- Top plate of the left fork of a pallet truck; the pallet lies on it.
- Datum: middle of the heel, where the deck meets an upright backplate.
- Side plates below: 10 mm thick, outer faces 180 mm apart. From 810 mm on they turn inward, the outer (left) one by 15° and the inner by 4.5°, and end 1,136 mm from the heel.
- Height: when lowered, the fork comes down over a fixed leg whose top is 79 mm above the floor, and it enters a pallet opening 100 mm high.
- The leg carries two load rollers, 74 mm in diameter and 80 mm wide, in line with the middle of the heel. The inner one has its axle 612 mm from the heel and lies under a window in the deck.
- Load: 1,000 kg centred 600 mm out. In the finished fork the deck takes 72 kN of pull at the heel, 200,000 times.
- The tip must slide under pallet boards without catching.
- Yearly need: 40.

Every millimetre of thickness comes off the clearance under the pallet. At 5 mm the lowered deck clears the leg by 1 mm and its top stands at 85, 15 under the boards. Over 172 mm of width, 72 kN gives 84 MPa, which S355 carries. The joint at the heel is more critical, so I bevel its upper edge 4 mm at 45° for a weld right through.

The deck is 4 mm narrower than the side plates on each side, which leaves a ledge for the fillet welds. Five shallow gaps along each edge mark where the stitched seam stops.

The outline follows both tapers to a rounded tip about 59 mm wide, 1,150 mm from the heel. A 15° bevel takes 3 mm off the tip's upper edge, so it rides under a board. There is also a window of 85 x 205 mm, starting 455 mm out. The unequal tapers make the plate handed.

CAD program (CadQuery, mm):

```python
"""Left fork deck."""

import math
import cadquery as cq

EDGE_BREAK = 0.3  # chamfer that belt and brush leave on the cut edges that a hand meets, before the powder coat
FORK_W = 180
FORK_L = 1150
DECK_T = 5
DECK_INSET = 4
TAPER_AT = 810
TAPER_OUT = 15
TAPER_IN = 4.5
TIP_ROUND = 14
WINDOW_AT, WINDOW_W, WINDOW_L = 455, 85, 205
STITCH_GAP, STITCH_ATS = (90, 4, 20), [120 + 200 * k for k in range(5)]  # length, depth and end radius of the gaps in the deck's seams; their middles from the heel
TIP_BEVEL, TIP_BEVEL_ANGLE = 3, 15  # height and slope of the lead-in round the tip
HEEL_BEVEL = 4


def edge_x(side, taper, reach):
    """Where a deck's long edge lies across the fork, at a distance from the heel."""
    half = FORK_W / 2 - DECK_INSET
    return side * (half - max(reach - TAPER_AT, 0) * math.tan(math.radians(taper)))


def deck_edges(hand):
    """Heel, start of the taper and tip of a deck's outer and inner edge."""
    return [[(edge_x(s, taper, reach), -reach) for reach in (0, TAPER_AT, FORK_L - TIP_ROUND)]
            for s, taper in ((hand, TAPER_OUT), (-hand, TAPER_IN))]


def bevel_path(hand):
    """The foot of the tip's bevel, which runs on straight past both corners."""
    (*_, outer), (*_, inner) = deck_edges(hand)
    z, past = DECK_T / 2 - TIP_BEVEL, 3 * TIP_ROUND
    start, end = cq.Vector(*outer, z), cq.Vector(*inner, z)
    arc = cq.Edge.makeThreePointArc(start, cq.Vector((outer[0] + inner[0]) / 2, -FORK_L, z), end)
    return cq.Wire.assembleEdges([
        cq.Edge.makeLine(start - arc.tangentAt(0) * past, start),
        arc,
        cq.Edge.makeLine(end, end + arc.tangentAt(1) * past),
    ]), start - arc.tangentAt(0) * past, arc.tangentAt(0)


def deck_blank(hand):
    """A deck as it is cut from the plate, from the middle of its heel."""
    (outer, inner), (long, deep, radius) = deck_edges(hand), STITCH_GAP
    deck = (
        cq.Workplane("XY")
        .polyline([*inner[::-1], *outer])
        .threePointArc(((outer[-1][0] + inner[-1][0]) / 2, -FORK_L), inner[-1])
        .close()
        .extrude(DECK_T / 2, both=True)
    )
    # over the inner load roller
    deck = deck.cut(
        cq.Workplane("XY", origin=(0, -WINDOW_AT - WINDOW_L / 2, 0))
        .box(WINDOW_W, WINDOW_L, DECK_T)
        .edges("|Z")
        .fillet(5)
    )
    gap = cq.Workplane("XY").box(2 * (radius + 1), long + radius, DECK_T).edges("|Z").fillet(radius)
    for side, taper in ((hand, TAPER_OUT), (-hand, TAPER_IN)):
        for reach in STITCH_ATS:
            turn = -side * taper if reach > TAPER_AT else 0
            deck = deck.cut(
                gap.translate((side * (radius + 1 - deep), 0, 0))
                .rotate((0, 0, 0), (0, 0, 1), turn)
                .translate((edge_x(side, taper, reach), -reach, 0))
            )
    return deck


hand = -1

path, start, along = bevel_path(hand)
slope = math.tan(math.radians(TIP_BEVEL_ANGLE))
tip_bevel = (
    cq.Workplane(cq.Plane(origin=start, xDir=cq.Vector(0, 0, 1).cross(along), normal=along))
    .polyline([(-1, -slope), (DECK_T / slope, DECK_T), (-1, DECK_T)])
    .close()
    .sweep(cq.Workplane(path), transition="transformed")
)
heel_bevel = (
    cq.Workplane("YZ")
    .polyline([(0, DECK_T / 2 - HEEL_BEVEL), (0, DECK_T / 2), (-HEEL_BEVEL, DECK_T / 2)])
    .close()
    .extrude(FORK_W / 2, both=True)
)

result = (
    deck_blank(hand)
    .cut(tip_bevel)
    .faces()
    .filter(lambda face: abs(face.normalAt().z) < 0.001)
    .edges("not |Z")
    .chamfer(EDGE_BREAK)
    .cut(heel_bevel)
)
```
